Joint between a drone's leg and the skid that it lands on.
- Skid: carbon tube, 20 mm outside, level, running through the joint. It stays joined for life.
- Leg: carbon tube, 20 mm outside, square to the skid and leaning 20° from upright. Its end rests 12 mm from the skid's axis. It must come out with a hex key.
- Unloaded, the skid's axis lies 15 mm above the pad. Under load the skid bends; the joint may then touch the pad, but not with a sharp edge.
- A hard landing, level at 1.5 m/s, puts about 1.9 kN upward into each leg.
- The joint is fixed to the skid in a fixture at the legs' spacing.
- Wet, salty ground; 160 a year.

The two tubes want different fits. The skid is bonded in a 50 mm sleeve bored 20.25 mm, which leaves a film of glue all round. The leg is clamped in a branch bored 20.12 mm and 34 mm deep, slit 24 mm down both sides and closed by two M3 screws in ears. The bore's floor stops the leg 12 mm from the skid's axis and leaves 1.9 mm of metal over the sleeve's bore. In a hard landing the leg's end, a ring 1.5 mm wide with 87 mm² of face, presses on that floor with 1.9 kN × cos 20° = 1.8 kN, or 21 MPa; 6061-T6 yields at about 240.

The sleeve is 25 mm square, which gives walls of 2.4 mm. It leans 20° with the leg, so a sharp lower corner would reach 16 mm down and dig into the pad. Rounded to 8 mm, it reaches 13.8 mm. The 1.2 mm that is left can close when the skid bends under load. That rounding runs only along the sleeve, and as the bent skid tilts the sleeve, the outer rim of one of its two end faces meets the pad first; left sharp, it would dig in. Both rims are therefore rounded to 1 mm, which leaves at least 0.87 mm of flat face between the rim and the chamfer of the bore.

It is milled from 6061 plate and anodised.

The model, in FreeCAD:

```python
"""Skid tee."""

import FreeCAD as App
import Part
from FreeCAD import Vector

M3_CLEAR = 3.4
LEAD_IN, SLIT = 0.5, 1  # chamfer at each bore's mouth; width of the slits where a clamp is slit on both sides
CLAMP_PLAY, GLUE_PLAY = 0.12, 0.25  # bore over its tube, which is ground to 0.1, where it is clamped and where it is bonded
LEG_D = 20
TEE_T, TEE_R, CORNER_R = 25, 8, 3.2  # the crotch takes the cutter's radius
RIM_R = 1  # outer rims of the sleeve's end faces, one of which meets the pad first when the skid bends
EAR_T, EAR_W, EAR_OUT, EAR_R, SLIT_Z = 9, 9, 8, 4, 0.5  # ears for the pinch screws
SKID_TEE = dict(start=-25, end=25, width=25, length=46, floor=12, tube=LEG_D, slit=24, play=GLUE_PLAY)  # bonded on the skid; it clamps only the leg


def outline(*corners):
    """A face through square corners (x, y) or (x, y, radius)."""
    points = [Vector(c[0], c[1], 0) for c in corners]
    edges, last = [], None
    for i, corner in enumerate(corners):
        p, r = points[i], corner[2] if len(corner) > 2 else 0
        back = (points[i - 1] - p).normalize()
        ahead = (points[(i + 1) % len(points)] - p).normalize()
        a, b = p + back * r, p + ahead * r
        if last is None:
            first = a
        else:
            edges.append(Part.LineSegment(last, a).toShape())
        if r:
            center = p + (back + ahead) * r
            middle = center + (p - center).normalize() * r
            edges.append(Part.Arc(a, middle, b).toShape())
        last = b
    edges.append(Part.LineSegment(last, first).toShape())
    return Part.Face(Part.Wire(edges))


def slab(face, thickness):
    return face.translated(Vector(0, 0, -thickness / 2)).extrude(Vector(0, 0, thickness))


def bore(axis, *profile):
    """The room of a bore: its half profile, turned about the axis."""
    points = [Vector(x, y, 0) for x, y in profile]
    return Part.Face(Part.makePolygon(points + points[:1])).revolve(Vector(0, 0, 0), axis, 360)


def tee_outline(tee, ears):
    """Side view of a tee: the sleeve along x, the branch along y; with ears, the thin level that takes the pinch screws."""
    h, w, length = TEE_T / 2, tee["width"] / 2, tee["length"]
    flanks = {}
    for side, end in ((1, tee["end"]), (-1, tee["start"])):
        foot, top = [(end, h), (side * w, h, CORNER_R)], [(side * w, length)]
        if ears:
            top = [
                (side * w, length - EAR_W, CORNER_R),
                (side * (w + EAR_OUT), length - EAR_W, EAR_R),
                (side * (w + EAR_OUT), length, EAR_R),
            ]
        flanks[side] = foot + top
    return outline((tee["start"], -h), (tee["end"], -h), *flanks[1], *reversed(flanks[-1]))


def tee_screws(tee):
    out = (tee["width"] + EAR_OUT) / 2
    return [(s * out, tee["length"] - EAR_W / 2) for s in (-1, 1)]


tee = SKID_TEE
start, end, length = tee["start"], tee["end"], tee["length"]


def on_sleeve_end(p):
    return min(abs(p.x - start), abs(p.x - end)) < 0.01


def on_end(p):
    return on_sleeve_end(p) or abs(p.y - length) < 0.01


part = slab(tee_outline(tee, False), TEE_T)
long_edges = [e for e in part.Edges if abs(abs(e.CenterOfMass.z) - TEE_T / 2) < 0.01 and not on_end(e.CenterOfMass)]
part = part.makeFillet(TEE_R, long_edges)
part = part.fuse(slab(tee_outline(tee, True), EAR_T)).removeSplitter()
# the rims come after the ears' level, which runs out to the end faces too
part = part.makeFillet(RIM_R, [e for e in part.Edges if on_sleeve_end(e.CenterOfMass)])

r = (LEG_D + tee["play"]) / 2
part = part.cut(bore(
    Vector(1, 0, 0),
    (start, 0), (end, 0), (end, r + LEAD_IN), (end - LEAD_IN, r), (start + LEAD_IN, r), (start, r + LEAD_IN),
))
r = (tee["tube"] + CLAMP_PLAY) / 2
part = part.cut(bore(
    Vector(0, 1, 0),
    (0, tee["floor"]), (r, tee["floor"]), (r, length - LEAD_IN), (r + LEAD_IN, length), (0, length),
))

slit_w = tee["width"] + 2 * EAR_OUT + 1
part = part.cut(Part.makeBox(slit_w, 2 * tee["slit"], SLIT, Vector(-slit_w / 2, length - tee["slit"], SLIT_Z)))
for x, y in tee_screws(tee):
    part = part.cut(Part.makeCylinder(3 / 2, EAR_T, Vector(x, y, SLIT_Z), Vector(0, 0, -1)))
    part = part.cut(Part.makeCylinder(M3_CLEAR / 2, EAR_T, Vector(x, y, SLIT_Z)))

result = part.removeSplitter()
Part.show(result)
```
